At each end of a ball-guide carriage a cap turns two rows of 3 mm balls from ±7.9 to ±13.1 mm, 9 mm below the mounting face; each presses on it with about 0.04 N. From the centre plane, that face and the steel's end, it houses a guide plate 2.2 mm thick, with its outer face recessed 0.6 mm over the middle 5 mm, 1.4 to 6.6 mm down, 26.6 mm wide and from 2.2 mm down 31.4 mm wide, with half-round arms of 2.6 mm radius about ±10.5 mm that reach 11.05 mm down, and takes M2.5 screws at ±9 mm, 3.5 mm down, an M3 grease fitting at 0, 3 mm down, a flat seal outside, and 0.6 mm wires at ±5.95 mm, 9 mm down, whose legs run out to ±14.3 mm and end in 2.1 mm hooks. The 15 mm rail starts 6 mm down, with a slot 1.2 mm high, 2 mm deep from the rail's side, in each ball groove; room is 32 mm wide, 12.5 mm deep and 7 mm long, and 400,000 are needed yearly.

With so little force on it, the cap can be moulded acetal, on which balls slide well. It forms only the outer half of each turn, so everything draws along the rail without an undercut. The turn is 4.25 mm deep, and a thickness of 5.8 mm leaves 1.55 mm behind it, or 0.95 mm under the wire.

A scoop reaches into each rail groove. Its nose, 0.9 mm high, runs in the slot and gets under the ball, so the ball meets a curved wall and not an edge. The wire lies on the nose's back. Its leg is pinched in a groove 0.55 mm wide, sunk flush with the outer face, and its hook drops into a 1 mm hole. Four pockets 2.2 mm deep core out the thick places behind the seal. Round the grease port the wall is 0.6 mm thicker on the inside, which gives the M3 thread 4.2 mm; it is tapped after moulding.

The model, in build123d:

```python
"""End cap. x runs outward from the steel's end, y across from the centre plane, z down from the mounting face."""

from build123d import *

BLOCK_H = 12
CHANNEL_W, ROOF_Z, ROOF_R = 16.2, 5.6, 1.5  # channel round the rail, with rounded corners
RAIL_W = 15
SLOT_DEPTH = 2
BALL_D, BALL_Y, BALL_Z = 3, 7.9, 9  # the ball line lies 3 under the rail's top
TURN_R = 2.6
PASSAGE_D = 3.3
TURN_Y = BALL_Y + TURN_R
CAP_T, CAP_W, CAP_Z0, CAP_Z1 = 5.8, 31.4, 0.5, 11.9
CAP_TOP_CHAMFER, CAP_LEG_CHAMFER = 1.4, 0.7
DRAFT, CORE_DRAFT, FLOOR_R = 0.5, 1, 0.4
SCOOP_X, SCOOP_R = 2, 1.35
NOSE_X, NOSE_W = 1.3, 0.9  # the scoop's nose runs in the rail's wire slot and gets under the ball
CORES = [(4.8, 3.1, 3.2, 2.6), (13, 4.2, 2.8, 4)]  # pockets behind the seal: y, z, width, height
CORE_R, CORE_DEPTH = 0.8, 2.2
GUIDE_T, TAB_Z0, TAB_Z1 = 2.2, 2.2, 6.6
BRIDGE_W, BRIDGE_Z0, ARM_Z1, NEST_GAP = 26.6, 1.4, 11.05, 0.05
PAD_W, PAD_H = 5, 0.6  # the cap is thicker round the grease port
WIRE_D, WIRE_BEND_R = 0.6, 1.2
WIRE_Y = (BALL_Y - BALL_D / 2 + RAIL_W / 2 - SLOT_DEPTH) / 2  # midway between the balls and the slot's floor
HOOK_Y, HOOK_L, HOOK_HOLE, HOOK_PLAY = 14.3, 2.1, 1, 0.05
WIRE_SEAT = 0.55  # pinches the wire's leg, which the seal plate holds on its floor
WIRE_END_X = CAP_T - WIRE_D / 2
SCREW_Y = 9
SCREW_Z = 3.5
SCREW_HOLE = 2.7
PORT_D = 3
PORT_Z = 3
UP = (Align.CENTER, Align.MIN)


def pair(y, z):
    return [(-y, z), (y, z)]


def end_outline(channel=True):
    """Outline of cap and seal."""
    with BuildSketch() as outline:
        with Locations((0, CAP_Z0)):
            Rectangle(CAP_W, CAP_Z1 - CAP_Z0, align=UP)
        chamfer(outline.vertices().group_by(Axis.Y)[0], CAP_TOP_CHAMFER)
        chamfer(outline.vertices().group_by(Axis.Y)[-1], CAP_LEG_CHAMFER)
        if channel:
            with Locations((0, ROOF_Z)):
                RectangleRounded(CHANNEL_W, BLOCK_H, ROOF_R, align=UP, mode=Mode.SUBTRACT)
    return outline.sketch


def cored_pocket(length, width, radius, depth):
    """A drafted pocket with a rounded floor edge, going down from z = 0."""
    with BuildPart() as pocket:
        with BuildSketch():
            RectangleRounded(length, width, radius)
        extrude(amount=-depth)
        draft(pocket.faces().filter_by(Plane.XY, reverse=True), Plane.XY, -CORE_DRAFT)
        fillet(pocket.edges().group_by(Axis.Z)[0], FLOOR_R)
    return pocket.part


def turns():
    """The room of the balls where they turn."""
    with BuildPart() as rings:
        with Locations([(0, y, z) for y, z in pair(TURN_Y, BALL_Z)]):
            Torus(TURN_R, PASSAGE_D / 2, rotation=(0, 0, 180))
    return rings.part


def guide_blank(gap=0):
    """Bridge, side tabs and half-round arms of the return guide; with a gap, their nest in the cap."""
    with BuildPart() as blank:
        with BuildSketch(Plane.XY.offset(TAB_Z1 - gap)):
            with Locations((0, -TURN_Y), (0, TURN_Y)):
                Circle(TURN_R + gap)
            split(bisect_by=Plane.YZ)
        extrude(amount=ARM_Z1 - TAB_Z1 + 2 * gap)
        with BuildSketch(Plane.YZ):
            for width, z0 in (BRIDGE_W, BRIDGE_Z0), (CAP_W, TAB_Z0):
                with Locations((0, z0 - gap)):
                    Rectangle(width + 2 * gap, TAB_Z1 - z0 + 2 * gap, align=UP)
        extrude(amount=GUIDE_T)
        with Locations((GUIDE_T, 0, PORT_Z)):
            Box(2 * PAD_H, PAD_W - 2 * gap, BLOCK_H, mode=Mode.SUBTRACT)
    return blank.part


def cap_hollow():
    """All that is open toward the block: the guide's nest, the turns and the room before the scoops."""
    with BuildPart() as hollow:
        with BuildSketch(Plane.XZ):
            with Locations((0, ROOF_Z)):
                Rectangle(SCOOP_X, ARM_Z1 + NEST_GAP - ROOF_Z, align=Align.MIN)
            with Locations((SCOOP_X, BALL_Z)):
                Trapezoid(NOSE_W, SCOOP_X - NOSE_X, 80, rotation=90, align=UP, mode=Mode.SUBTRACT)
        extrude(amount=TURN_Y, both=True)
        add(guide_blank(NEST_GAP))
        add(turns())
    return hollow.part


with BuildPart() as cap:
    with BuildSketch(Plane.YZ):
        add(end_outline())
        with Locations((0, BALL_Z)), PolarLocations(BALL_Y, 2):  # scoops, in the rail's grooves
            Circle(SCOOP_R)
    extrude(amount=CAP_T)
    with BuildSketch(Plane.YZ):  # their noses, on whose backs the wires lie
        with Locations(pair(BALL_Y, BALL_Z)):
            Rectangle(2 * (BALL_Y - WIRE_Y) - WIRE_D, NOSE_W)
    extrude(amount=WIRE_END_X - WIRE_BEND_R)
    draft(cap.faces().filter_by(Plane.YZ, reverse=True), Plane.YZ, DRAFT)
    add(cap_hollow(), mode=Mode.SUBTRACT)
    with Locations(Plane.YZ.offset(CAP_T)):
        with Locations(pair(SCREW_Y, SCREW_Z)):
            Hole(SCREW_HOLE / 2)
        with Locations((0, PORT_Z)):
            Hole(PORT_D / 2)
        with Locations(pair(HOOK_Y + (HOOK_HOLE - WIRE_D) / 2 - HOOK_PLAY, BALL_Z)):
            Hole(HOOK_HOLE / 2, HOOK_L + WIRE_SEAT)
        for y, z, width, height in CORES:
            with Locations(pair(y, z)):
                add(cored_pocket(width, height, CORE_R, CORE_DEPTH), mode=Mode.SUBTRACT)
    with BuildSketch(Plane.XY.offset(BALL_Z)):  # seat of the wire's leg
        span = HOOK_Y - WIRE_Y
        with Locations((WIRE_END_X, WIRE_Y)):
            Rectangle(2 * WIRE_BEND_R, span, align=UP)
        with Locations((0, WIRE_Y + span / 2)):
            RectangleRounded(2 * (CAP_T - WIRE_D), span - WIRE_D, WIRE_BEND_R - WIRE_D / 2, mode=Mode.SUBTRACT)
    seat = extrude(amount=WIRE_SEAT / 2, both=True, mode=Mode.SUBTRACT)
    mirror(seat, Plane.XZ, mode=Mode.SUBTRACT)

result = cap.part
```
